Two 10 kW servomotors drive the shoulder of each handling arm, so 300 of these shafts are needed a year. All positions are from the motor's mounting face, positive toward the encoder. A reducer's sun gear, with a keyed 38 mm bore from -62 to -14, reaches 90 past the shaft's end and is held by an M12 screw. A lip seal runs on 45 mm from -5 to 5. Bearings sit at 8 to 33 (bore 45) and 336 to 353 (bore 35). The magnet rotor, bore 53, is pressed on from 82 to 302. A keyed brake disc with a 20 mm bore works between 359 and 406, and an encoder hub with a 12 mm bore, 13 long, ends the shaft with an M5 screw. The motor gives 96 N m at most and the brake 80, at up to 4,000 rpm, in a closed housing.

Everything here is threaded onto one line from both ends, so the diameters fall away from the middle: 53 mm under the rotor, 45 and 38 toward the gear, 45, 35, 20 and 12 toward the encoder. The shaft is 481 mm long, turned between chuck and centre from 42CrMo4, with its seats ground.

The 53 mm length runs from 33 to 333, and its front end is the shoulder for the front bearing. The rear bearing needs a lower one: the inner ring of the sealed 6207 is only about 47 mm across, so a 53 mm shoulder would stand 3 mm a side over the seal and could rub it. From 333 to 336 the shaft is therefore stepped down to 45 mm, which stays 1 mm a side inside the ring's edge. The rotor's seat is 0.06 mm over size for the press fit. The bearing seats are only 0.012 over. At 4,000 rpm the lip seal rubs at 9.4 m/s, and would wear a groove into this steel if it were merely turned and ground: its track, from -7 to 7, is therefore induction-hardened to 55 HRC before grinding. That adds one operation, ahead of the grinding that this length gets anyway.

The brake's seat is the weakest place. With the 3.5 mm keyseat taken off, 16.5 mm of core remains, and 80 N m twists it to 91 MPa, which this steel bears easily. The gear end has a seat for a 10 × 8 × 36 key. Its M12 thread, 27 mm deep, also draws the gear on, so that no blow passes through the bearings.

The model, in build123d:

```python
"""Shoulder motor shaft."""

import math
from collections import namedtuple
from build123d import *

STOCK = 3  # machining stock on castings
PRESS = 0.06  # of what is held by its fit alone: twice the tolerance of a bored hole
TIGHT, SNUG = 0.02, 0.012  # of a shaft in a keyed hub or a large bearing; in a small ball bearing (k5), and of an outer ring in its seat (N7)
LEAD = 0.6  # the chamfer that leads into a bore or onto a spigot
PITCH = {3: 0.5, 4: 0.7, 5: 0.8, 6: 1, 8: 1.25, 10: 1.5, 12: 1.75, 16: 2, 20: 2.5, 24: 3}
CLEAR = {3: 3.4, 4: 4.5, 5: 5.5, 6: 6.6, 8: 9, 10: 11, 12: 13.5, 16: 17.5, 20: 22, 24: 26}
SUNK_HEAD = 2.24  # of a countersunk screw, in diameters
KEYS = {20: (6, 6, 3.5), 24: (8, 7, 4), 35: (10, 8, 5), 38: (10, 8, 5), 40: (8, 7, 4)}  # shaft: width, height, depth of seat; the 40 shaft is hollow, so its key is small
Bearing = namedtuple("Bearing", "name bore d width grams")
Bevel = namedtuple("Bevel", "module teeth mate face bore hub back screw")  # back, screw: from the apex to the hub's end, and to its set screw
Motor = namedtuple("Motor", "across rib core flange_t pcd screw pilot length cap stator rotor stack winding room tail front rear shaft_d shaft_out nm kw")
MOTOR_1_OUT = 255  # the base motor's flange from the apex of its bevel gear
BEVEL_1 = Bevel(4, 20, 40, 26, 35, 62, 106, 94)
SHOULDER_MOTOR = Motor(204, 116, 194, 20, 215, 12, 180, 448, 28, 165, 100, 220, 28, 176, 112, Bearing("ball bearing 6309-2RS", 45, 100, 25, 830), Bearing("ball bearing 6207-2RS", 35, 72, 17, 290), 38, 62, 48, 10)
BASE_MOTOR = SHOULDER_MOTOR._replace(length=328, stack=110, shaft_d=35, shaft_out=MOTOR_1_OUT - 60, nm=28, kw=6)
WRIST_MOTOR = Motor(146, 88, 144, 14, 165, 10, 130, 202, 18, 126, 86, 80, 11, 132, 64, Bearing("ball bearing 6206-2RS", 30, 62, 16, 200), Bearing("ball bearing 6204-2RS", 20, 47, 14, 110), 24, 84, 15, 4.5)  # 16 kPa in the air gap
ADD = Mode.ADD
CUT = Mode.SUBTRACT
X, Y, Z = Vector(1, 0, 0), Vector(0, 1, 0), Vector(0, 0, 1)


def facing(way, x=0, y=0, z=0):
    """The plane through a point that looks this way. Its x is X, or Y if it looks along X."""
    return Plane((x, y, z), x_dir=Y if abs(way.X) > 0.5 else X, z_dir=way)


def outline(points, radius=0):
    """A face through the points; a third number, or else radius, rounds that corner, as far as its sides allow."""
    corners, count = [Vector(p[0], p[1]) for p in points], len(points)
    ways = [(corners[(k + 1) % count] - c).normalized() for k, c in enumerate(corners)]
    halves = [math.acos(max(-1, min(1, ways[k - 1].dot(ways[k])))) / 2 for k in range(count)]
    wanted = [(p[2] if len(p) > 2 else radius) * math.tan(h) for p, h in zip(points, halves)]
    share = [min(1, 0.98 * (corners[(k + 1) % count] - c).length / (wanted[k] + wanted[(k + 1) % count] + 1e-9)) for k, c in enumerate(corners)]
    backs = [w * min(share[k - 1], share[k]) for k, w in enumerate(wanted)]
    edges = []
    for k, c in enumerate(corners):
        start, end, after = c - ways[k - 1] * backs[k], c + ways[k] * backs[k], (k + 1) % count
        if backs[k] > 1e-6:
            edges.append(Edge.make_tangent_arc(start, ways[k - 1], end))
        edges.append(Edge.make_line(end, corners[after] - ways[k] * backs[after]))
    face = Face(Wire(edges))
    return face if face.normal_at().Z > 0 else -face


def slab(plane, shape, z0, z1, mode=ADD, radius=0):
    """An outline or a sketch on a plane, extruded from z0 to z1."""
    face = outline(shape, radius) if isinstance(shape, list) else shape
    extrude(plane.offset(z0) * face, z1 - z0, dir=plane.z_dir, mode=mode)


def turned(profile, plane=Plane.XY, mode=ADD):
    """Points (diameter, z), revolved about the plane's normal; a third number rounds that corner."""
    half = outline([(p[0] / 2, *p[1:]) for p in profile])
    revolve(plane * (Plane.XZ * half), Axis(plane.origin, plane.z_dir), mode=mode)


Seat = namedtuple("Seat", "plane d depth inner over boss", defaults=(0, 0, STOCK + 1, 0))  # a face, recess or bore; its floor ends at `inner`, or at a `boss`
Holes = namedtuple("Holes", "plane at d depth kind", defaults=("plain",))  # plain, through, flat, countersunk (d is the screw's), reamed (short of the point), pinned (to the point), tapped, gland (pitch 1.5), tooling
Lead = namedtuple("Lead", "plane d spigot", defaults=(False,))  # the chamfer at the mouth of a bore, or on the end of a spigot


def tapped(plane, at, size, depth, through=False):
    return Holes(plane, at, size, depth + 2 * PITCH[size] * through, "tapped")


def pilot_depth(holes):
    return holes.depth + 3 * PITCH[holes.d]


def cutters(feature):
    """What a feature takes away."""
    if isinstance(feature, Seat):
        top, high = feature.plane.offset(-feature.depth), feature.depth + feature.over
        cut = Solid.make_cylinder(feature.d / 2, high, top)
        return [cut.cut(Solid.make_cylinder(feature.boss / 2, high, top)) if feature.boss else cut]
    if isinstance(feature, Lead):
        r, out = feature.d / 2, -1 if feature.spigot else 1
        edge = outline([(r + out * (LEAD + 0.2), 0.2), (r - out * 0.2, 0.2), (r - out * 0.2, -LEAD - 0.2)])
        return [Solid.revolve(Plane.XZ * edge, 360, Axis.Z).moved(feature.plane.location)]
    r, depth = feature.d / 2, feature.depth
    profile = [(0, 1), (r, 1), (r, -depth), (0, -depth)]
    if feature.kind == "tapped":
        core, end = r - PITCH[feature.d] / 2, pilot_depth(feature)
        profile[3:] = [(core, -depth), (core, -end), (0, -end - 0.6 * core)]
    elif feature.kind == "reamed":
        profile[3:] = [(r - 0.15, -depth), (r - 0.15, -depth - 0.6), (0, -depth - 0.6 - 0.6 * r)]
    elif feature.kind == "pinned":
        profile[3:] = [(r - 0.15, -depth), (0, -depth - 0.6 * (r - 0.15))]
    elif feature.kind == "plain":
        profile[3] = (0, -depth - 0.6 * r)
    elif feature.kind == "countersunk":
        head, r = SUNK_HEAD * r, CLEAR[feature.d] / 2
        profile[1:3] = [(head + 1, 1), (r, r - head), (r, -depth)]
    hole = Solid.revolve(Plane.XZ * outline(profile), 360, Axis.Z)
    return [hole.moved(feature.plane.location * Pos(x, y)) for x, y in feature.at]


def machine(features):
    """Cuts the seats and their chamfers one by one, then the counterbores, then the holes."""
    for feature in features:
        if not isinstance(feature, Holes):
            add(cutters(feature), mode=CUT, clean=False)
    for sunk in (True, False):
        if holes := [cutter for f in features if isinstance(f, Holes) and sunk == (f.kind in ("flat", "plain")) for cutter in cutters(f)]:
            add(holes, mode=CUT, clean=False)


SUPPORT_BEARING = Bearing("ball bearing 6308-2RS", 40, 90, 23, 630)
SUPPORT_AT = 112
Round = namedtuple("Round", "outside bore features keys grooves fillets", defaults=((), (), (), (), ()))  # keys: (shaft diameter, z of the middle, length); fillets: (diameter, z, radius)
CIRCLIPS = {100: (102, 2.5, 3.4), 62: (63.6, 2, 2.8), 47: (48.6, 2, 2.4)}  # plain snap rings, by bore: the groove's diameter, the ring's thickness and width


def is_seat(d):
    """A shaft's seats are a little over a whole size."""
    return 0.005 < d % 1 < 0.07


def steps(z0, *lengths, chamfer=1):
    """Diameters that follow one another from z0, as (diameter, z where it ends), with a chamfer at both ends and a lead-in onto each seat; a negative chamfer for a bore."""
    points, z = [], z0
    for (before, _), (d, end), (after, _) in zip(lengths[:1] + lengths, lengths, lengths[1:] + lengths[-1:]):
        up, down = (chamfer > 0 and is_seat(d) and d > other + 2 for other in (before, after))
        points += [(d - 1, z), (d, z + 0.5)] if up else [(d, z)]
        points += [(d, end - 0.5), (d - 1, end)] if down else [(d, end)]
        z = end
    (d0, _), (d1, _), c = points[0], points[-1], abs(chamfer)
    return [(d0 - 2 * chamfer, z0), (d0, z0 + c), *points[1:-1], (d1, z - c), (d1 - 2 * chamfer, z)] if c else points


def round_profile(piece):
    (_, z0), (_, z1) = piece.outside[0], piece.outside[-1]
    rounded = {corner[:2]: corner for corner in piece.fillets}
    return [*(rounded.get(p, p) for p in piece.outside), *(piece.bore[::-1] or [(0, z1), (0, z0)])]


def cut_grooves(grooves):
    for mouth, floor, z0, z1 in grooves:
        air = mouth + math.copysign(1, mouth - floor)
        turned([(floor, z0), (air, z0), (air, z1), (floor, z1)], mode=CUT)


def keyseats(keys):
    for d, z, length in keys:
        width, _, deep = KEYS[d]
        with BuildSketch() as slot:
            SlotOverall(length, width)
        slab(Plane((d / 2 - deep, 0, z), Z, X), slot.sketch, 0, 20, CUT)


def end_hole(z, size=6):
    return tapped(facing(Z, z=z), [(0, 0)], size, 2 * size + 1)


def bearing_at(motor):
    """The front bearing lies behind the seal and a circlip."""
    return 5.5 + CIRCLIPS[motor.front.d][1]


def shield_at(motor):
    return motor.length - motor.tail


def shield_t(motor):
    return motor.rear.width + 6


def brake_t(motor):
    return round(0.42 * motor.tail)


ENCODER_BORE = 12
ENCODER_STUB = 13
REAR_SHOULDER_D, REAR_SHOULDER_L = 45, 3  # it stays clear of the seal of the 6207-2RS, whose inner ring is about 47 across


def drive_key(motor):
    return motor.shaft_d, 22 - motor.shaft_out, 36


def draw_screw(motor):
    """It draws a gear onto the shaft, so that no force passes the bearings, and holds a sun gear there."""
    return 6 if motor is WRIST_MOTOR else 12


def brake_key(motor):
    return 20, shield_at(motor) + shield_t(motor) + brake_t(motor) / 2, 18 if motor is WRIST_MOTOR else 28


def motor_shaft(motor):
    front, rear, brake_end = motor.front, motor.rear, shield_at(motor) + shield_t(motor) + brake_t(motor)
    support = [(SUPPORT_BEARING.bore + SNUG, SUPPORT_BEARING.width + SUPPORT_AT - MOTOR_1_OUT)] * (motor is BASE_MOTOR)
    seat = BEVEL_1.back - MOTOR_1_OUT if support else 48 - motor.shaft_out if motor is WRIST_MOTOR else -8
    return Round(steps(-motor.shaft_out, (motor.shaft_d + TIGHT, seat), *support, (front.bore + SNUG, bearing_at(motor) + front.width), (front.bore + 8 + PRESS, shield_at(motor) - REAR_SHOULDER_L), (REAR_SHOULDER_D, shield_at(motor)),
                       *[(rear.bore + SNUG, shield_at(motor) + shield_t(motor))] * (rear.bore > 20), (20 + SNUG, brake_end), (ENCODER_BORE - 0.04, brake_end + ENCODER_STUB), chamfer=0.5),
                 (), [end_hole(brake_end + ENCODER_STUB, 5), tapped(facing(-Z, z=-motor.shaft_out), [(0, 0)], draw_screw(motor), 2 * draw_screw(motor) + 3)], [drive_key(motor), brake_key(motor)])


piece = motor_shaft(SHOULDER_MOTOR)  # the lip seal's track, z from -7 to 7, is induction-hardened to 55 HRC before grinding

with BuildPart() as part:
    turned(round_profile(piece))
    cut_grooves(piece.grooves)
    keyseats(piece.keys)
    machine(piece.features)

result = part.part
```
